Twelve disc magnets lie side by side between two steel poles of a brake, all with the same pole forward, so they push each other apart. Something must hold them in place during assembly and for life.

Positions are polar, from the brake's axis, with 90° at the top; sizes in mm.

- Magnets: Ø10 x 3, radius 26, at 20°, 45°, 70° and so on every quarter turn. Both poles must touch them.
- Inner pole: Ø40, through the middle.
- M3 screws: radius 25, at 0°, 180° and 270°.
- Coil leads in a Ø4.2 sleeve: radius 25, at 90°.
- A lead duct crosses the top, its underside 31 above the axis.
- Free space round the poles: Ø66.
- It must not lead flux from pole to pole.
- Up to 120 °C; 12,000 a year.

The carrier must be non-magnetic and full of holes, which suits a flat moulding. PA6-GF30 stays stiff enough at 120 °C for the thin webs between magnets.

It is 2.7 mm thick against magnets of 3. The poles therefore clamp the magnets and never the plastic, and no air gap opens.

Pockets are 10.2 mm across. Neighbours in a group stand 11.3 mm apart, which leaves a web of 1.1. The bore is 40.2 mm, so the inner pole centres the carrier, with 0.8 mm of plastic between bore and pockets. An outside of 64 mm leaves 0.9 beyond the pockets.

Three 3.4 mm holes pass the screws and keep the carrier from turning. A 5 mm hole at the top passes the sleeve. The rim is cut flat 30.5 mm above the axis, 0.5 under the duct. All openings run straight through, so a simple two-part mould makes them.

CAD program (OpenSCAD, mm):

```openscad
// Magnet carrier.

$fn = 96;

CLEAR_3 = 3.4;  // clearance hole for M3
BRAKE_D = 61;
BRAKE_FLANGE_D = 68;
INNER_POLE_OD = 40;
DISC_MAGNET_D = 10;
DISC_MAGNET_R = 26;
DISC_MAGNET_STEP = 25;
POLE_HOLE_R = 25;  // between the groups lie three screws and the coil's leads
CARRIER_D = 64;
CARRIER_T = 2.7;
CARRIER_PLAY = 0.2;
BRAKE_LEAD_SLOT = 5;
DUCT_H = 4.6;
BRAKE_FLAT_Y = BRAKE_D / 2;  // the carrier's flat, under the duct

BRAKE_LEAD_ANGLE = 90;
POLE_SCREW_ANGLES = [180, 270, 360];
DISC_MAGNET_ANGLES = [for (side = [-1, 0, 1], k = [0:3]) 45 + side * DISC_MAGNET_STEP + 90 * k];


module polar(r, angle) {
    rotate(angle) translate([r, 0]) children();
}


// What comes off the carrier, so that it passes under the duct.
module duct_flat() {
    translate([-BRAKE_FLANGE_D / 2, BRAKE_FLAT_Y])
        square([BRAKE_FLANGE_D, DUCT_H]);
}


linear_extrude(CARRIER_T)
    difference() {
        circle(d = CARRIER_D);
        circle(d = INNER_POLE_OD + CARRIER_PLAY);
        for (angle = DISC_MAGNET_ANGLES)
            polar(DISC_MAGNET_R, angle) circle(d = DISC_MAGNET_D + CARRIER_PLAY);
        for (angle = POLE_SCREW_ANGLES)
            polar(POLE_HOLE_R, angle) circle(d = CLEAR_3);
        polar(POLE_HOLE_R, BRAKE_LEAD_ANGLE) circle(d = BRAKE_LEAD_SLOT);
        duct_flat();
    }
```
